This is the upper wall of an immersed centrifugal pump, and the pump hangs from it. Datum: its underside on the shaft's axis; x right, y rear, in mm.

Below:
- A moulded casing with a flat rim: a disc of 31 radius, a 15 wide arm from (7, -22), rounded about (23, -17), a 10 wide spout reaching y = -36, and three ears 3 thick. The ears have 3.4 holes at radius 33.2, at 0, 120 and 240 degrees from x. The spout is an open channel.
- The impeller, 1.5 below the datum.

Above:
- A carrying tube, 14.3 outside, on the axis.
- The delivery tube, 9.53 outside, at (23, -17).
- A temperature probe at (6, 24), its tip 8.7 up. It must feel freshly mixed liquid.

The 5 mm shaft has no bearing here and must run clear. Pressure reaches 0.2 bar. Water or glycol, -20 to +120 °C. 1,500 a year.

The cover shuts the casing, carries two welded tubes and holds the screws, so I make it a flat 3.04 mm plate of 304, laser-cut.

- **Outline:** it follows the casing's rim, so the plate also roofs the open spout.
- **Thickness:** it gives six turns of M3 thread, so there are no loose nuts in the bath. The pressure lifts with 0.02 MPa × 2,463 mm² = 49 N over the 56 mm chamber, or 16 N a screw.
- **Shaft hole:** 8 mm, which leaves 1.5 mm all round the shaft.
- **Delivery hole:** 9.7 mm, so the tube slips through and is welded flush with the underside.
- **Bleed hole:** 2 mm, straight under the probe. It sends a little liquid from the chamber over the probe's tip. Its area is 3 mm², against 44 mm² in the delivery tube, so little flow is lost.

There is no gasket: whatever leaks at the rim goes back into the bath. Bleed and screw holes are drilled in a jig.

The model, in OpenSCAD:

```openscad
// Pump cover. The shaft hangs from the motor's two bearings and runs clear in it.

$fn = 192;

PUMP_X = 6;
PUMP_Y = 88;
COVER_T = 3.04;
CHAMBER_D = 56;
CASING_WALL = 2;
EAR_R = 33.2;
EAR_D = 7.6;
VOLUTE_W = 9;
VOLUTE_SWEEP = 35;
JET_W = 4;
JET_REACH = 36;
BLEED_D = 2;
SHAFT_HOLE = 8;
PROBE = [12, 112];
SUPPLY = [29, 71];

// Round holes through the wall that lies in the XY plane.
module pierce(places, d, depth = 6) {
    for (p = places)
        translate([p[0], p[1], -depth])
            cylinder(d = d, h = 2 * depth);
}

EARS = [for (a = [0, 120, 240]) EAR_R * [cos(a), sin(a)]];
OUTLET = SUPPLY - [PUMP_X, PUMP_Y];
BLEED = PROBE - [PUMP_X, PUMP_Y];

// The round chamber, and the tangential way from its rim to the supply tube.
module pump_rooms(grow) {
    start_angle = atan2(OUTLET[1], OUTLET[0]) - VOLUTE_SWEEP;
    start = [cos(start_angle), sin(start_angle)] * (CHAMBER_D - VOLUTE_W - 1) / 2;

    circle(d = CHAMBER_D + 2 * grow);
    hull()
        for (p = [start, OUTLET])
            translate(p)
                circle(d = VOLUTE_W + 2 * grow);
}

module pump_outline() {
    jet_wall_w = JET_W + 2 * CASING_WALL + 2;

    pump_rooms(CASING_WALL + 1);
    for (a = [0, 120, 240])
        rotate(a)
            hull()
                for (x = [EAR_R - 6, EAR_R])
                    translate([x, 0])
                        circle(d = EAR_D);
    translate([-jet_wall_w / 2, -JET_REACH])
        square([jet_wall_w, JET_REACH]);
}

drilled = true;

module cover() {
    difference() {
        linear_extrude(COVER_T)
            pump_outline();
        pierce([[0, 0]], SHAFT_HOLE);
        pierce([OUTLET], 9.7);
        if (drilled) {
            pierce([BLEED], BLEED_D);
            pierce(EARS, 3);  // M3
        }
    }
}

cover();
```
